Two water drillings break out on a flat at the side of a cooled steel housing. This part closes them and must come off for cleaning.

1. Holes: 4 mm wide, 10.6 mm either side of the centre, along the housing's axis.
2. Each is sealed by an O-ring 8 x 2, which needs 20 to 28% squeeze. The flat itself has no grooves.
3. Fixing: two M3 threads, 15 mm either side of the centre, across the axis.
4. The flat is 41.4 mm wide. A flange stands 20.5 mm from the centre on one side.
5. Nothing may stand more than 7 mm off the flat.
6. Inhibited water, 6 bar at most.
7. 200 a year.

Water at 6 bar pushes on two sealed circles of 12 mm: 2 x 113 mm² x 0.6 N/mm² = 136 N, which two M3 screws hold easily. The plate is milled from 304 stainless, which bears the water.

Since the flat is plain, the O-ring seats are in the plate: two recesses 12 mm wide and 1.5 mm deep, 21.2 mm apart. They squeeze the 2 mm cord by a quarter and leave 3.5 mm of metal behind it. The outline is 40 x 40 mm with 2.5 mm corners, which stays on the flat and 0.5 mm clear of the flange.

At 5 mm thick there is room to sink the screw heads by 2 mm in 7 mm counterbores. An M3 head then stands 1 mm proud, so the whole stays 6 mm high.

The model, in OpenSCAD:

```openscad
// Side plate.

$fn = 96;

CLEAR_M3 = 3.4;  // clearance hole, ISO 273
SEAT_D = 12;  // recess for an O-ring 8 x 2
SEAT_H = 1.5;
PLATE_W = 40;
PLATE_T = 5;
PLATE_CORNER = 2.5;
PLATE_Z = 32.5;
PLATE_SCREWS = [[0, -15], [0, 15]];
PLATE_SINK_D = 7;
PLATE_SINK_H = 2;
POLE_L = 16;
MAGNET_T = 5;
CAGE_T = MAGNET_T + 0.2;  // gap between two rings inside the housing; each hole meets the middle of one
CAGE_Z = PLATE_Z - CAGE_T / 2;
POLE_Z = [CAGE_Z - POLE_L, CAGE_Z + CAGE_T];
CHANNEL_Z = [for (z = POLE_Z) z + POLE_L / 2];
CROSS_HOLES = [for (z = CHANNEL_Z) [z - PLATE_Z, 0]];  // on the flat
eps = 0.01;


module screw_hole() {
    translate([0, 0, -eps])
        cylinder(d = CLEAR_M3, h = PLATE_T + 2 * eps);
    translate([0, 0, PLATE_T - PLATE_SINK_H])
        cylinder(d = PLATE_SINK_D, h = PLATE_SINK_H + eps);
}

module seat() {
    translate([0, 0, -eps])
        cylinder(d = SEAT_D, h = SEAT_H + eps);
}

module plate() {
    difference() {
        linear_extrude(PLATE_T)
            offset(r = PLATE_CORNER)
                square(PLATE_W - 2 * PLATE_CORNER, center = true);
        for (p = PLATE_SCREWS)
            translate(p) screw_hole();
        for (p = CROSS_HOLES)
            translate(p) seat();
    }
}

plate();
```
